Twenty small teeth fill the ends of the rows in a display dinosaur's mouth, 400 a year. Each is glued into a round socket in a soft foam gum, 17 mm across and 14 mm deep, with the next socket as close as 20 mm between centres. The neighbouring teeth stand 48 mm out of the gum, and these should look clearly smaller. Each tooth is turned to its own angle as it is set, in either jaw and on either side. They carry no load beyond the touch of a hand, but stand in rain and sun.

At 400 a year, with larger teeth of other sizes beside them, a mould is not worth its cost. The tooth is printed in white resin, many to a plate, and needs no colour. Bare printed resin yellows and turns brittle in the sun, so the crown gets a UV-blocking clear lacquer once it is washed and cured; the root stays bare for the glue.

It stands 30 mm out of the gum, well short of its 48 mm neighbours, and curls back by 22°. The crown is oval, 17 mm by 13.6 mm at the gum, and keeps most of its girth for half its length, so it looks stout. The tip is left about 2 mm across, since a needle point would chip and scratch.

The root is round although the crown is oval. One tooth can then be turned to any angle in its socket and serves both jaws and both sides. The root is 14 mm long, to fill the socket, and 17.4 mm across, so the soft foam grips it while the glue sets.

CAD program (build123d, mm):

```python
"""Short tooth."""

import math
from itertools import pairwise
from build123d import *

def spot(place, *point):
    """Where a point of that frame lies."""
    return (place * Pos(*point)).position


def polar(length, angle, start=(0, 0)):
    return start[0] + length * math.cos(math.radians(angle)), start[1] + length * math.sin(math.radians(angle))


def polygon(points):
    return Face(Wire.make_polygon(points))


def faceted(lines, ends, like=None):
    """A solid whose skin runs from line to line in flat triangles.
    Its creases may run like those of the lines that it lies on."""
    faces, guide = list(ends), like or lines
    for i, (near, far) in enumerate(pairwise(lines)):
        for j, ((a, b), (d, c)) in enumerate(zip(pairwise(near), pairwise(far))):
            shorter = math.dist(guide[i][j], guide[i + 1][j + 1]) < math.dist(guide[i][j + 1], guide[i + 1][j])
            faces += [(a, b, c), (a, c, d)] if shorter else [(a, b, d), (b, c, d)]
    return Solid(Shell([polygon(face) for face in faces]))


def whole_body(rings):
    return faceted([[*ring, ring[0]] for ring in rings], [rings[0], rings[-1]])


TOOTH = {"Long tooth": (70, 11.5), "Tooth": (48, 10.5), "Short tooth": (30, 8.5)}  # length and radius at the root
TOOTH_ROOT = 14


def oval(place, length, width, points):
    return [tuple(spot(place, length * x, width * y, 0)) for x, y in (polar(1, 360 * k / points) for k in range(points))]


HORN_GIRTH = (1, 1, 0.98, 0.93, 0.85, 0.74, 0.6, 0.4, 0.14)  # from root to tip


def horn(length, radius, curl, slim=0.8, root=0):
    """A tooth or claw that stands on z = 0 and curls toward +x."""
    bend = length / math.radians(curl)
    stations = [Pos(bend, 0, 0) * Rot(0, curl * k / (len(HORN_GIRTH) - 1), 0) * Pos(-bend, 0, 0) for k in range(len(HORN_GIRTH))]
    with BuildPart() as piece:
        add(whole_body([oval(place, radius * girth, radius * girth * slim, 16) for place, girth in zip(stations, HORN_GIRTH)]))
        if root:
            Cylinder(radius + 0.2, root, align=(Align.CENTER, Align.CENTER, Align.MAX))
    return piece.part


TOOTH_CURL = 22

result = horn(*TOOTH['Short tooth'], TOOTH_CURL, root=TOOTH_ROOT)
```
